Needed: 200 a year of the tilting frame that joins a small aircraft camera to its servo. Origin on the tilt axis at mid-width; x aft, y right, z up, in mm.

- Camera: 20 wide, back at x −13.4; M2 threads in both sides at x −22.9, z −1.4 and 4.6. A Ø1.2 cable leaves its back at z 5.6.
- Servo horn, left: hub Ø6.1, y −13.1 to −17.1. Blade y −14.1 to −15.3, reaching 6.4 forward, 4.4 wide tapering to 3.2.
- Right pivot: fixed Ø4 sleeve, y 12.3 to 16.3; Ø8 washer to y 13.9.
- Servo and carrier between: y −12.8 to 12.3, front within 9.4 of the axis; outside y ±9, no farther forward than x −5.5, and the front above the axis within 5.9 of it.
- Tilt: 45° up, 25° down.
- It slides on 1.75 rightwards, before sleeve and washer.
- Hood: seats at y ±16.6, held at x −8.8, z 1.7 by 2 mm screws reaching y ±11.4.
- Loads: 78 N·mm horn torque; camera 1.6 N, hood 0.6 N.
- Outdoors, 60 °C.

The camera is narrower than the servo it must straddle, so each arm steps out from a pad to a 2.4 mm thick pivot end. The pads stand 20.1 mm apart, and their 8.6 × 2.2 mm slots let the camera shift 0.3 mm up or down.

The arms are 14.2 mm from the middle inside. That leaves 1.9 mm beside the carrier, enough for the 1.75 mm slide. A 1.9 mm crossbar ties them together, clears the servo and carrier by 0.5 mm and has a slot for the cable.

The horn's blade sits 1.1 mm deep in the left arm between two crush ribs. Stall puts 78 / 5.2 = 15 N on a rib. The right bore is 4.3 mm, to run freely on the sleeve.

Inner barrels lengthen the hood screws' holes to 5.2 mm. Their 45° gussets need no supports.

PETG softens about 20 °C above the required 60 °C. Printing on the lower edge runs the layers along the arms, and both pivot bores are then drilled in line.

The model, in CadQuery:

```python
"""Yoke."""

from math import acos, atan2, cos, hypot, radians, sin, tan
import cadquery as cq

CAMERA_X, CAMERA_Z = -22.9, 1.6  # middle of the camera screws, from the tilt axis
HOOD_X, HOOD_Z = -8.8, 1.7  # hood screws, from the tilt axis
LEAD_IN = 0.3
POCKET_ROOM = 0.2
HUB_D = 6.1
BLADE_Z, BLADE_T, BLADE_ROOT, BLADE_TIP = 24, 1.2, 4.4, 3.2
BLADE_TOP = BLADE_Z + BLADE_T
TILT_BLADES = {180: 6.4}  # direction and reach
M2_PILOT = 1.6
M2_CLEAR = 2.2
CAMERA_W = 20
COAX_Z = 4
SERVO_Y = 9.9  # bottom of the tilt servo's case
HUB_BORE = 6.2  # 0.1 free on the horn's hub
HUB_R, YOKE_TOP, YOKE_FRONT, YOKE_KNEE, KNEE_R = 4.2, 7.4, -26.4, -6.6, 5
ARM_SLOPE = atan2(YOKE_TOP, YOKE_KNEE) - acos(HUB_R / hypot(YOKE_KNEE, YOKE_TOP))  # where the arm's sloping top meets its round end
PAD_IN, PAD_OUT, PAD_R = CAMERA_W / 2 + 0.05, 11.4, 2.6
ARM_IN, ARM_OUT, ARM_EDGE = 14.2, 16.6, 0.3
RAMP_FRONT, RAMP_REAR, RAMP_HOLLOW_R, RAMP_CROWN_R = -12.9, -8.3, 4, 7
BAR_FRONT, BAR_REAR, BAR_FRONT_R, BAR_REAR_R = -11.8, -9.9, 0.8, 3
BOSS_FRONT, BOSS_L, BOSS_H, BOSS_R, BOSS_BLEND = -10.7, 7.5, 3.6, 0.6, 0.8
BOSS_DEPTH, BOSS_FLARE, BOSS_LEAN = 3.9, 38, 14
HOOD_BARREL_R, HOOD_BARREL_Y = 2, 11.4
SLOT_L = 8.6
RIB_X, RIB_R, RIB_CRUSH = -5.2, 0.6, 0.04  # crush ribs on the flanks of the horn's blade
IDLER_BORE = 4.3  # 0.3 free on the sleeve
COAX_SLOT = 2.4
SIDES = (-1, 1)


def side_plane(y):
    """A plane at y on which x and z are drawn as they stand; it faces -y."""
    return cq.Workplane("XZ", origin=(0, y, 0))


def outline(corners):
    """A polygon of (u, v, radius) corners."""
    shape = cq.Sketch().polygon([c[:2] for c in corners + corners[:1]])
    for u, v, radius in corners:
        if radius:
            corner = cq.selectors.NearestToPointSelector((u, v, 0))
            shape = shape.reset().vertices(corner).fillet(radius)
    return shape.reset()


touch = (HUB_R * cos(ARM_SLOPE), HUB_R * sin(ARM_SLOPE))
floor = cq.Workplane("XY", origin=(0, 0, -2 * HUB_R))

# One arm in plan: from the camera pad it steps out round the servo
plan = floor.placeSketch(
    outline([(YOKE_FRONT - 1, 0, 0), (2 * HUB_R, 0, 0), (2 * HUB_R, ARM_OUT, 0), (RAMP_REAR, ARM_OUT, RAMP_CROWN_R), (RAMP_FRONT, PAD_OUT, RAMP_HOLLOW_R), (YOKE_FRONT - 1, PAD_OUT, 0)])
).extrude(3 * YOKE_TOP)

# Its outline from the side
profile = (
    cq.Workplane("XZ")
    .moveTo(0, -HUB_R)
    .lineTo(YOKE_FRONT, -HUB_R)
    .lineTo(YOKE_FRONT, YOKE_TOP)
    .lineTo(YOKE_KNEE, YOKE_TOP)
    .lineTo(*touch)
    .threePointArc((HUB_R, 0), (0, -HUB_R))
    .close()
    .extrude(-2 * ARM_OUT)
    .edges("|Y and <X")
    .fillet(PAD_R)
    .edges(cq.selectors.NearestToPointSelector((YOKE_KNEE, ARM_OUT, YOKE_TOP)))
    .fillet(KNEE_R)
)
yoke = plan.intersect(profile)
skin = [f for f in yoke.faces().vals() if f.normalAt().y > 0.3]
rim = [e for f in skin for e in f.Edges() if sum(e in g.Edges() for g in skin) == 1]
yoke = yoke.newObject(rim).fillet(ARM_EDGE)

# Boss of the hood screw: it carries the arm's face forward over the step
sections = [
    cq.Sketch()
    .rect(BOSS_L, BOSS_H + 2 * depth * tan(radians(BOSS_FLARE)))
    .vertices()
    .fillet(BOSS_R * (1 + depth / 8))
    .reset()
    .moved(cq.Location(cq.Vector(BOSS_FRONT - depth * tan(radians(BOSS_LEAN)) + BOSS_L / 2, HOOD_Z, depth)))
    for depth in (-1, BOSS_DEPTH)
]
boss = side_plane(ARM_OUT).placeSketch(*sections).loft()
boss_reach = BOSS_DEPTH + 2 * LEAD_IN
boss_foot = cq.selectors.BoxSelector(
    (RAMP_FRONT, PAD_OUT, HOOD_Z - boss_reach),
    (0, ARM_OUT + 0.5, HOOD_Z + boss_reach),
    boundingbox=True,
)
yoke = yoke.union(boss).edges(boss_foot).fillet(BOSS_BLEND)
yoke = yoke.cut(side_plane(ARM_OUT).rect(-3 * YOKE_FRONT, -3 * YOKE_FRONT).extrude(-2))

# Rooms of the camera (20 mm standard width) and of the servo, with the crossbar between them
rooms = floor.placeSketch(
    outline([(YOKE_FRONT - 1, -1, 0), (BAR_FRONT, -1, 0), (BAR_FRONT, PAD_IN, BAR_FRONT_R), (YOKE_FRONT + LEAD_IN, PAD_IN, 0), (YOKE_FRONT - LEAD_IN, PAD_IN + 2 * LEAD_IN, 0)]),
    outline([(BAR_REAR, -1, 0), (2 * HUB_R, -1, 0), (2 * HUB_R, ARM_IN, 0), (BAR_REAR, ARM_IN, BAR_REAR_R)]),
).extrude(3 * YOKE_TOP)
yoke = yoke.cut(rooms)

# Inside, a barrel on a gusset lengthens the hood screw's hole
out = HOOD_X + HOOD_BARREL_R
barrel = side_plane(ARM_IN + LEAD_IN).placeSketch(
    outline([(BAR_REAR, HOOD_Z - HOOD_BARREL_R - (out - BAR_REAR), 0), (out, HOOD_Z - HOOD_BARREL_R, 1), (out, HOOD_Z + HOOD_BARREL_R, 1), (BAR_REAR, HOOD_Z + HOOD_BARREL_R, 0)])
).extrude(ARM_IN + LEAD_IN - HOOD_BARREL_Y)
yoke = yoke.union(barrel)

# Slot for the camera's screws, and the hood screw's pilot hole
yoke = yoke.cut(
    cq.Workplane("XZ", origin=(CAMERA_X, ARM_OUT, CAMERA_Z)).slot2D(SLOT_L, M2_CLEAR, 90).extrude(ARM_OUT)
)
yoke = yoke.copyWorkplane(cq.Workplane("ZX", origin=(HOOD_X, ARM_OUT, HOOD_Z))).cskHole(
    M2_PILOT, M2_PILOT + 2 * LEAD_IN, 90, ARM_OUT - HOOD_BARREL_Y
)
yoke = yoke.mirror("XZ", union=True)

# Near arm: seat of the horn's hub
flank = (BLADE_ROOT + (BLADE_ROOT - BLADE_TIP) * RIB_X / TILT_BLADES[180]) / 2
root, tip = BLADE_ROOT / 2 + POCKET_ROOM, BLADE_TIP / 2 + POCKET_ROOM
reach = TILT_BLADES[180] + POCKET_ROOM
seat_depth = BLADE_TOP - SERVO_Y - ARM_IN + 1
hub = side_plane(-ARM_IN + 1).circle(HUB_D / 2 + POCKET_ROOM).extrude(seat_depth)
blade = side_plane(-ARM_IN + 1).placeSketch(
    outline([(0, root, 0), (-reach, tip, 1), (-reach, -tip, 1), (0, -root, 0)])
).extrude(seat_depth)
ribs = (
    side_plane(-ARM_IN + 1)
    .pushPoints([(RIB_X, side * (flank + RIB_R - RIB_CRUSH)) for side in SIDES])
    .circle(RIB_R)
    .extrude(seat_depth)
)
yoke = yoke.cut(hub.union(blade).cut(ribs))
yoke = yoke.copyWorkplane(cq.Workplane("ZX", origin=(0, -ARM_IN, 0))).hole(HUB_BORE, ARM_OUT - ARM_IN)

# Far arm: bore that runs on the idler sleeve
yoke = yoke.copyWorkplane(cq.Workplane("ZX", origin=(0, ARM_OUT, 0))).cskHole(
    IDLER_BORE, IDLER_BORE + 2 * LEAD_IN, 90, ARM_OUT - ARM_IN
)

# In the crossbar, a slot for the camera's cable
yoke = yoke.cut(
    cq.Workplane("YZ", origin=(BAR_FRONT - 1, 0, YOKE_TOP))
    .slot2D(2 * (YOKE_TOP - CAMERA_Z - COAX_Z) + COAX_SLOT, COAX_SLOT, 90)
    .extrude(BAR_REAR - BAR_FRONT + 2)
)

result = yoke
```
